A flat lever, 6 mm thick, has to be held square on a robot's elbow shaft and turn with it. The same part fills the space to the next bearing. z counts from the lever's face.

- Shaft: 9.99 mm, ground stainless.
- Lever: its bore is 10 mm, 0.01 mm over the shaft. Three M3 countersunk screws, 12 mm long, come through it at radius 8.6 mm, 120° apart.
- Bearing at z 20: inner ring 10 mm bore and 13.8 mm outside, with a seal beside it. Leave 0.05 mm of end play, and touch nothing but the inner ring.
- Two rods pull on opposite faces of the lever, 6.5 mm off its middle, with 80 and 100 N. They tilt it with up to 1.2 N m.
- A moving rod passes 19 mm from the axis.
- It must come loose with a hex key, so that the shaft can slide out.
- 300 a year, indoors.

A lever 6 mm thick has too short a bore to stay square under 1.2 N m, so it gets a broad face to lie against. I turn a 24 mm flange from 6061 bar and screw the lever to it at three points. The flange is 10 mm long and gives the M3 screws their 6 mm of thread, tapped right through.

From there a nose of 13.5 mm runs on to z 19.95. It is smaller than the inner ring's 13.8 mm, so it can't rub on the seal, and the last 0.05 mm is the end play. Flange and nose both stay well inside the passing rod.

The bore is 10 mm H7, a close sliding fit on the shaft, in line with the lever's own. One M4 set screw at z 5, midway between two of the M3 threads, locks the collar to the shaft. Face and bore are turned in one chucking, but that keeps the lever square only if the bore fits the shaft. A loose bore of 10.1 mm has 0.11 mm of play over 19 mm: the collar can tip 0.3° before its bore touches at both ends, so the lever still depends on its own short bore. 10 mm H7 leaves less than 0.1°. The countersunk heads, not the shaft, decide where the lever sits, and two close bores out of line would pinch the shaft. So lever and collar are both bored 9.8 mm at first, screwed together, reamed to 10 mm H7 in one pass and left together. I ask the lever's designer to have it come with that 9.8 mm bore. Both are anodised before the reaming, since the coat would narrow a finished bore by about 0.01 mm, which is all the play there is.

The model, in CadQuery:

```python
"""Flange collar. The lever, called triangle below, is screwed to its face at z = 0."""

import math

import cadquery as cq


def polar(length, angle):
    return (length * math.cos(math.radians(angle)), length * math.sin(math.radians(angle)))


LEAD = 0.4  # lead-in chamfers
END_PLAY = 0.05  # beside each inner ring of the elbow and the wrist
GAP = 0.5  # between links that pass each other
FORE_FLANGE = (25, 1.5)  # diameter and thickness of the flange that stops a bearing on its plate
FORE_IN = 22.5
LINK_T = 6
TRIANGLE_BOLTS = [polar(8.6, 60 + 120 * k) for k in range(3)]
FORK_SLOT = 16
SPACER_D = 13.5
FLANGE_COLLAR_BORE = 10  # H7, reamed in one pass with the lever's; both are bored 9.8 at first
FLANGE_COLLAR_D = 24
FLANGE_COLLAR_L = 10
FLANGE_SET_AT = 5
FRONT_ROD_Y = FORK_SLOT / 2 - GAP - LINK_T
TRIANGLE_Y = FRONT_ROD_Y - GAP - LINK_T
FORE_BEARING_IN = FORE_IN - FORE_FLANGE[1]


def profile(*points):
    """A half section of (radius, z) points, to be revolved about z."""
    return cq.Workplane("XZ").polyline(points).close()


FLANGE_COLLAR_SPAN = FORE_BEARING_IN - TRIANGLE_Y - LINK_T - END_PLAY


def collar(d, body, span, set_at, set_d):
    """Locks to the elbow shaft; its nose bears on a bearing's inner ring only."""
    r, s, nose = FLANGE_COLLAR_BORE / 2, d / 2, SPACER_D / 2
    sleeve = profile(
        (r + LEAD, 0), (s - LEAD, 0), (s, LEAD), (s, body - LEAD), (s - LEAD, body),
        (nose, body), (nose, span), (r + LEAD, span), (r, span - LEAD), (r, LEAD),
    ).revolve(360, (0, 0), (0, 1))
    set_hole = cq.Workplane("YZ", origin=(s, 0, set_at)).circle(set_d / 2).extrude(-(s - r / 2))
    return sleeve.cut(set_hole)


sleeve = collar(FLANGE_COLLAR_D, FLANGE_COLLAR_L, FLANGE_COLLAR_SPAN, FLANGE_SET_AT, 4)
bolt_holes = cq.Workplane("XY").pushPoints(TRIANGLE_BOLTS).circle(3 / 2).extrude(FLANGE_COLLAR_L)

result = sleeve.cut(bolt_holes)
```
